An underwater camera is held by a clamp behind its square housing. This part joins clamp, housing, camera module and rear cap, and keeps the picture upright. Lengths run forwards from the tilt axis.

- Clamp: 44 mm bore, 23 mm wide, centred on 0.
- Rear cap: shoulder at −19; spigot 38.9 mm for 7 mm, then 36.9 mm with an O-ring, 13.5 mm in all; radial M2.5 threads at −15, top and bottom.
- Housing: 68 mm square, back face at 37; bore 60 mm for 7 mm, then 58 mm; countersunk M2.5 × 8 screws in the middle of each side at 41.
- Module: 38 mm square, back face at 50.5, M3 threads at 14 mm radius on the diagonals; a 10 × 5 mm plug behind it.
- Water at 0.2 MPa; camera 0.7 kg.
- 10 a year, each opened for service.

Four neighbours meet on one axis, so this is a turned aluminium piece with a sealed joint at each end.

The barrel is 44 mm outside and 37 mm inside. Its 3.5 mm wall bears 0.2 × 22 / 3.5 = 1.3 MPa, so the cap's bore sets it, not the water. At the rear a 39 mm seat narrows through a 30° cone to 37 mm, which lets the cap's O-ring slide in uncut.

At the front a 66 mm flange stops the housing. The spigot beyond it locates on 59.9 mm, then steps down to 57.9 mm, where its O-ring groove lies. The ring thus passes the housing's screw holes 0.65 mm clear of them. The housing's four threads are blind, so they open no path inside.

The spigot ends in a 4 mm wall for the module, with an 18 mm hole for plug and cable. All radial and module holes are drilled in one jig, which keeps module, housing and cap upright to each other.

CAD program (CadQuery, mm):

```python
"""Camera tail. z runs forwards from the tilt axis, and y points up."""

import math
import cadquery as cq

PITCH = {2: 0.4, 2.5: 0.45, 3: 0.5, 4: 0.7, 5: 0.8, 6: 1}  # ISO 261 coarse
CLEARANCE = {2: 2.4, 2.5: 2.9, 3: 3.4, 4: 4.5}  # ISO 273 medium
SINK = 2.24  # ISO 10642 head, in screw diameters
SLIP = 0.02
CORD_GROOVE = 2
CORD_DEPTH = 1.15
PILOT_L, PILOT_FIT, PILOT_STEP, PILOT_SEAL, PILOT_END = 7, 0.1, 2, 10, 13.5  # sealed spigots, from the shoulder; the O-ring lies on a smaller step, clear of the screw holes
PILOT_SCREW, PILOT_SCREW_Z = (2.5, 8), 4  # their radial screws, which hold and clock them

BARREL_D = 44
BARREL_END = -19
CAP_PILOT = 39
CAP_SCREWS, CAMERA_SCREWS = (90, 270), (0, 90, 180, 270)
CAMERA_W = 68
CAMERA_BACK = 37
CAMERA_PILOT = 60
MODULE_FACE = CAMERA_BACK + PILOT_END
BARREL_BORE = CAP_PILOT - PILOT_STEP
EDGE = 0.5  # chamfer on each end of the outside and the bore


def pilot_sinks():
    """Cutter of one countersunk hole of the cap's spigot, on +x."""
    d = PILOT_SCREW[0]
    head, r = SINK * d / 2, CLEARANCE[d] / 2
    depth = (BARREL_D - CAP_PILOT) / 2 + 0.5
    return (
        cq.Workplane("XZ", origin=(BARREL_D / 2, 0, BARREL_END + PILOT_SCREW_Z))
        .polyline([(0, 0), (0, head), (r - head, r), (-depth, r), (-depth, 0)])
        .close()
        .revolve(360, (0, 0), (1, 0))
    )


def pilot_threads():
    """Cutter of one tapped hole of the camera's spigot, on +x."""
    d, length = PILOT_SCREW
    depth = length - (CAMERA_W - CAMERA_PILOT) / 2 + 0.8
    r = (d - PITCH[d]) / 2
    deep = depth + 2 * PITCH[d]  # how deep the tapping drill goes, to its full diameter
    point = deep + r * math.tan(math.radians(20))
    return (
        cq.Workplane("XZ", origin=(CAMERA_PILOT / 2, 0, CAMERA_BACK + PILOT_SCREW_Z))
        .polyline([(0, 0), (0, d / 2), (-depth, d / 2), (-depth, r), (-deep, r), (-point, 0)])
        .close()
        .revolve(360, (0, 0), (1, 0))
    )


def make_camera_tail():
    barrel_r = (BARREL_D - SLIP) / 2
    pilot_r = (CAMERA_PILOT - PILOT_FIT) / 2
    sealed_r = pilot_r - PILOT_STEP / 2
    groove_r = (CAMERA_PILOT - PILOT_STEP) / 2 - CORD_DEPTH
    groove_z = CAMERA_BACK + PILOT_SEAL
    cap_r, bore_r = CAP_PILOT / 2, BARREL_BORE / 2

    outside = [
        (barrel_r - EDGE, BARREL_END),
        (barrel_r, BARREL_END + EDGE),
        (barrel_r, CAMERA_BACK - 4),
        (33, CAMERA_BACK - 4),
        (33, CAMERA_BACK),
        (pilot_r, CAMERA_BACK),
        (pilot_r, CAMERA_BACK + PILOT_L),
        (sealed_r, CAMERA_BACK + PILOT_L),
        (sealed_r, groove_z),
        (groove_r, groove_z),
        (groove_r, groove_z + CORD_GROOVE),
        (sealed_r, groove_z + CORD_GROOVE),
        (sealed_r, MODULE_FACE - EDGE),
        (sealed_r - EDGE, MODULE_FACE),
    ]
    # the cap's seat has a 30 degree cone into the bore that the O-ring seals on
    inside = [
        (9 + EDGE, MODULE_FACE),
        (9, MODULE_FACE - EDGE),
        (9, MODULE_FACE - 4),
        (bore_r, MODULE_FACE - 4),
        (bore_r, BARREL_END + PILOT_L + PILOT_STEP),
        (cap_r, BARREL_END + PILOT_L + 0.2),
        (cap_r, BARREL_END + EDGE),
        (cap_r + EDGE, BARREL_END),
    ]
    tail = cq.Workplane("XZ").polyline(outside + inside).close().revolve(360, (0, 0), (0, 1))

    module_screws = (
        cq.Workplane("XY", origin=(0, 0, MODULE_FACE))
        .polarArray(14, 45, 360, 4)
        .circle(CLEARANCE[3] / 2)
        .extrude(-4)
    )
    tail = tail.cut(module_screws)

    for angle in CAMERA_SCREWS:
        tail = tail.cut(pilot_threads().rotate((0, 0, 0), (0, 0, 1), angle))
    for angle in CAP_SCREWS:
        tail = tail.cut(pilot_sinks().rotate((0, 0, 0), (0, 0, 1), angle))
    return tail


result = make_camera_tail()
```
